Every barrel of a toy's dart drum needs a sliding catch: an acetal plunger, 8.6 mm across but narrowed to 7.72 mm at its front end, passes through its plane on the way back, and the catch must then move in front of it, hold it against 5 N and press lightly on the dart's 6 mm tail. It slides outward from the drum's centre in a channel 13.4 mm wide and 3.4 mm deep; measured from the barrel's axis toward that centre, the channel's side guides end at 6.4 mm, where they can serve as stops, and a spring of 3 mm diameter (14 mm free, 0.16 N/mm) stands on a seat at 18.8 mm. On the outer side a fixed acetal ramp frees the plunger by pressing the catch in until its outer end is 6.9 mm from the barrel's axis. With five in each drum, 500,000 are made a year.

The catch slides on acetal at both plunger and ramp, so I mould it in PA6, as a flat plate 3 mm thick with 0.4 mm of play in the channel.

The plunger passes through a window. Its inner edge lies 4.3 mm from the barrel's axis, against the plunger's side. Once the plunger is past, the spring moves the plate 1.3 mm outward until that edge rests on the dart's tail, 3 mm from the axis, and it overlaps the plunger's front end by 3.86 − 3 = 0.86 mm. The force there is 0.16 × (14 − 10.1) = 0.6 N. Without a dart, ears 16 mm across stop it after 1.6 mm.

The nose reaches 8 mm from the axis, so the ramp at 6.9 mm pushes the plate 1.1 mm past release. The window is 1.4 mm longer than the plunger to allow that. Strips 1.9 mm wide remain beside the window.

A bevel on the front of the inner edge lets a dart be put back into a cocked barrel.

The model, in build123d:

```python
"""Latch."""

from build123d import *

BARREL_R = 27
PLUNGER_D = 8.6
LATCH_T = 3
LATCH_W = 13
LATCH_IN = 17
LATCH_NOSE_R = 35
LATCH_RELIEF = 1.4
LATCH_HEEL = 2
LATCH_EAR = 1.5
CUT = Mode.SUBTRACT


def outline(points, plane=Plane.XY):
    """A face through (u, v) corners; a third number rounds that corner."""
    with BuildSketch(plane) as sketch:
        with BuildLine():
            Polyline(*[p[:2] for p in points], close=True)
        make_face()
        for u, v, radius in (p for p in points if len(p) > 2):
            fillet(sketch.vertices().sort_by_distance((u, v))[0], radius)
    return sketch.sketch


def prism(points, plane, start, end):
    """An outline on a plane, drawn along that plane's normal from start to end."""
    return Solid.extrude(outline(points, plane.offset(start)).face(), plane.z_dir * (end - start))


r, w, nose, heel = PLUNGER_D / 2, LATCH_W / 2, LATCH_NOSE_R - BARREL_R, LATCH_IN - BARREL_R
flank = [(heel, -w - LATCH_EAR, 0.6), (heel + LATCH_HEEL, -w - LATCH_EAR), (heel + LATCH_HEEL, -w), (4.6, -w, 1.5), (nose - 1, -2.6), (nose, -0.8, 1)]
with BuildPart() as latch:
    add(prism([*flank, *[(x, -y, *rest) for x, y, *rest in flank[::-1]]], Plane.XY, 0, LATCH_T))
    add(prism([(-r, -r - 0.3, 3), (r + LATCH_RELIEF, -r - 0.3, 4), (r + LATCH_RELIEF, r + 0.3, 4), (-r, r + 0.3, 3)], Plane.XY, 0, LATCH_T), mode=CUT)
    add(prism([(-r - 0.5, 0), (-r + 0.2, 0), (-r + 0.2, 1.4)], Plane.XZ, -2.2, 2.2), mode=CUT)  # lead-in for a dart that is put back in a cocked barrel

result = latch.part
```
